- Three of these hold a brake's magnet at a set distance from its fixed friction face, and stop the armature from turning.
- Between the two faces lie a 7 mm lined rotor and a 6 mm armature, which needs 0.25 ±0.03 mm of travel over all errors.
- Both faces have a 6 mm hole, 2.5 mm deep, for each post. An M4 screw runs through post and magnet, with about 3.75 kN of tension.
- The magnet's steel yields at 215 MPa.
- The armature slides along the post in a notch 8.3 mm wide. Side force: 118 N if one post takes it all.
- Posts stand on a 71 mm circle, round a rotor 62 mm across.
- 4,500 a year.

Length matters most here: 7 + 6 + 0.25 = 13.25 mm between the shoulders. Both shoulders are ground, with a tolerance of 0.01 mm on the second one's place, so a brake goes together without shims.

The body is 8 mm across. That leaves 0.3 mm in the armature's notch and 0.5 mm to the rotor's rim. Each shoulder bears on a ring from 6.3 to 8 mm, 19 mm². The screw's 3.75 kN gives 196 MPa there, under the magnet's 215 MPa.

Pilots of 5.9 mm, 2 mm long, enter the holes at both ends without reaching their floors, and 0.4 mm chamfers lead them in. The holes leave only 0.05 mm round the pilots, so in a plain corner a 0.2 mm radius from the grinding wheel would hold each shoulder about 0.07 mm off its face, against the ±0.03 mm allowed for the travel. Each pilot's foot therefore has a turned undercut, 0.2 mm deep into the pilot over 0.5 mm of its length and 0.1 mm into the shoulder, reaching out to 6.3 mm diameter. Its inner corners have 0.1 mm radii, because sharp ones invite cracks in hardening. The model draws the one at 6.3 mm sharp; there the turning tool's 0.1 mm nose must leave the radius. The bore is 4.2 mm for the M4 screw. The armature rubs on the side at every stroke, so the post is C45, turned from bar, hardened and then ground.

The model, in FreeCAD:

```python
"""Spacer. z = 0 is the shoulder that seats on the fixed friction face."""

import math
import FreeCAD as App
import Part
from FreeCAD import Vector

FLANGE_T = 15
PILOT_H = 5
FRICTION_X = FLANGE_T + PILOT_H
AIR_GAP = 0.25
LINING_T = 2
WEB_T = 3
ROTOR_T = WEB_T + 2 * LINING_T
ARMATURE_X = FRICTION_X + ROTOR_T
ARMATURE_T = 6
POLE_X = ARMATURE_X + ARMATURE_T + AIR_GAP
SPACER_D, SPACER_BORE = 8, 4.2
SPACER_L = POLE_X - FRICTION_X
SPACER_PILOT_D, SPACER_PILOT_L, SPACER_LEAD = 5.9, 2, 0.4
UNDERCUT_ID, UNDERCUT_OD = 5.5, 6.3  # at each pilot's foot, clear of the grinding wheel's radius
UNDERCUT_W, UNDERCUT_H, UNDERCUT_R = 0.5, 0.1, 0.1  # along the pilot, into the shoulder, and in the corners at UNDERCUT_ID


def circles(shape, d, *heights):
    """The round edges of one diameter: all of them, or those at the heights given."""
    edges = [e for e in shape.Edges if isinstance(e.Curve, Part.Circle) and math.isclose(e.Curve.Radius, d / 2)]
    return [e for e in edges if not heights or any(abs(e.Curve.Center.z - z) < 1e-6 for z in heights)]


ends = (-SPACER_PILOT_L, SPACER_L + SPACER_PILOT_L)
length = ends[1] - ends[0]
spacer = Part.makeCylinder(SPACER_D / 2, SPACER_L)
spacer = spacer.fuse(Part.makeCylinder(SPACER_PILOT_D / 2, length, Vector(0, 0, ends[0]))).removeSplitter()
spacer = spacer.cut(Part.makeCylinder(SPACER_BORE / 2, length + 2, Vector(0, 0, ends[0] - 1)))
for z in (-UNDERCUT_W, SPACER_L - UNDERCUT_H):
    undercut = Part.makeCylinder(UNDERCUT_OD / 2, UNDERCUT_W + UNDERCUT_H, Vector(0, 0, z))
    undercut = undercut.cut(Part.makeCylinder(UNDERCUT_ID / 2, UNDERCUT_W + UNDERCUT_H, Vector(0, 0, z)))
    spacer = spacer.cut(undercut)
spacer = spacer.makeFillet(UNDERCUT_R, circles(spacer, UNDERCUT_ID))
spacer = spacer.makeChamfer(SPACER_LEAD, circles(spacer, SPACER_PILOT_D, *ends))

result = spacer
Part.show(result)
```
